This cover hides the left shoulder joint of a robot waiter; it carries no arm load, only knocks and wiping. The datum is where the shoulder axis meets the arm's axis. An aluminium hub, 54 mm across, lies on the shoulder axis from 66 mm inboard to 24 mm outboard, and a 28 mm arm tube leaves it forward at right angles. The chest's skin, about 55 mm inboard, has a 93 mm hole, in which the joint turns ±5° for levelling. An M6 screw crosses the hub from above, 8 mm behind the datum, on a face 22 mm up. The tube has a 6.5 mm hole in its top, 48 mm ahead. Two M8 cap screws are tightened from below, 30 and 48 mm inboard. A thin lead passes along the hub into the chest. Quantity: 60 a year.

Hub, tube and screws meet inside one rounded form, which suits printing in PA12, hollow with a 3.5 mm wall, then filled and painted.

The outside is a teardrop of 60 mm radius that narrows to the tube. A round stub, 88 mm across, enters the chest with 2.5 mm all round, so levelling does not change the gap. It reaches 76 mm inboard, past the hub's end, so the hub stays hidden. The cover slides over the hub and meets it only at the foot of the M6 screw's boss, which is cut to 54.6 mm across; ahead of the hub, a 28.6 mm bore guides it on the tube. The stub's mouth is opened to 72 mm to let the lead past.

Plastic would creep under a tight screw. The M6 therefore clamps a 30 mm steel sleeve on the hub's face, inside a 20 mm boss. A second M6 sits in a brass insert, and its tip enters the tube's hole and pegs the cover. Two 15 mm holes underneath admit the M8 screws and their key.

The part in CadQuery (millimetres):

```python
"""Left shoulder."""

import cadquery as cq
import math

ARM_Y = 284
GLUE_LINE = 0.1
TUBE_D = 28
STUB_D = 88
STUB_BLEND = 5
TUBE_PLAY = 0.6
STUB_L = 76
TAIL_INSERT = (7, 12)
SHOULDER_R, SHOULDER_TAIL = 60, [(-30, 54), (-58, 41), (-80, 25), (-87, 17)]
TAIL_SCREW = 48
SHOULDER_SCREW = -8
COVER_WALL = 3.5
COUNTERBORE = 11
SLEEVE_D = 10
SLEEVE_BOSS = 20
SLEEVES, TAIL_SEAT, HUB_SPOT = {"Shoulder": 30, "Elbow": 35, "Hand": 40}, 34, 22  # lengths; a seat and a spot face above the tube's axis
STUB_WAY = 72
HUB_D = 54
HUB_Y = 218
HUB_L = 90
HUB_SCREW_Y = (236, 254)
HUB_SCREW_WAY = 15
SHOULDER_SEAT = HUB_SPOT + SLEEVES["Shoulder"]
CLEAR = {3: 3.4, 4: 4.5, 5: 5.5, 6: 6.6, 8: 9, 10: 11}


def bore(diameter, depth, top):
    return cq.Workplane("XY", origin=top).circle(diameter / 2).extrude(-depth)


def teardrop(depth):
    """The shoulder cover with its stub, or the room that lies depth inside."""
    radius = SHOULDER_R - depth
    tail = []
    for (x, y), lean in zip(SHOULDER_TAIL, (1, 1.1, 1.3, 2)):
        scale = 1 - depth * lean / math.hypot(x, y)
        tail.append((x * scale, y * scale))
    stub = (
        cq.Workplane(cq.Plane((0, STUB_L - 2 * depth, 0), (0, 0, -1), (0, 1, 0)))
        .circle(STUB_D / 2 - depth)
        .extrude(-(STUB_L - 20))
    )
    return (
        cq.Workplane("XY")
        .moveTo(radius, 0)
        .threePointArc((radius * math.sqrt(0.5), radius * math.sqrt(0.5)), (0, radius))
        .spline(tail, tangents=[(-1, 0), (-1, -1.4)], includeCurrent=True)
        .lineTo(tail[-1][0], 0)
        .close()
        .revolve(360, (0, 0, 0), (1, 0, 0))
        .union(stub)
        # the seam between the stub and the teardrop
        .edges(cq.selectors.BoxSelector((-STUB_D, 30, -STUB_D), (STUB_D, 50, STUB_D), boundingbox=True))
        .fillet(STUB_BLEND + depth)
    )


# hollow round the screws' bosses
hollow = (
    teardrop(COVER_WALL)
    .cut(cq.Workplane("XY").center(-SHOULDER_SCREW, 0).circle(SLEEVE_BOSS / 2).extrude(SHOULDER_R))
    .cut(cq.Workplane("XY").center(-TAIL_SCREW, 0).circle(SLEEVE_BOSS / 2).extrude(SHOULDER_R, both=True))
)
cover = teardrop(0).cut(hollow)

stub_end = (0, STUB_L, 0)
cover = cover.cut(
    cq.Workplane("XZ", origin=stub_end)
    .circle((HUB_D + TUBE_PLAY) / 2)
    .extrude(STUB_L + HUB_Y + HUB_L - ARM_Y + 0.3)
)
cover = cover.cut(
    cq.Workplane("XZ", origin=stub_end).circle(STUB_WAY / 2).extrude(3 * COVER_WALL)
)  # inside the chest
cover = cover.cut(
    cq.Workplane("YZ", origin=(SHOULDER_TAIL[-1][0], 0, 0))
    .circle((TUBE_D + TUBE_PLAY) / 2)
    .extrude(-SHOULDER_TAIL[-1][0])
)
cover = cover.cut(
    cq.Workplane("XY")
    .pushPoints([(0, ARM_Y - y) for y in HUB_SCREW_Y])
    .circle(HUB_SCREW_WAY / 2)
    .extrude(-SHOULDER_R)
)  # ways to the hub's screws

# counterbore and sleeve's seat for an M6 cap screw that crosses the arm from above
seat = (-SHOULDER_SCREW, 0, SHOULDER_SEAT)
cover = cover.cut(cq.Workplane("XY", origin=seat).circle(COUNTERBORE / 2).extrude(30))
cover = cover.cut(bore(SLEEVE_D + 2 * GLUE_LINE, SHOULDER_SEAT, seat))

# this screw sits in a heat-set insert, and its tip pegs the cover to the tube
seat = (-TAIL_SCREW, 0, TAIL_SEAT)
cover = cover.cut(cq.Workplane("XY", origin=seat).circle(COUNTERBORE / 2).extrude(30))
cover = cover.cut(bore(COUNTERBORE, 0.6, seat))  # the insert stands proud, so that the head bears on brass alone
cover = cover.cut(bore(TAIL_INSERT[0], TAIL_INSERT[1] + 1, seat))
cover = cover.cut(bore(CLEAR[6], TAIL_SEAT, seat))

result = cover
```
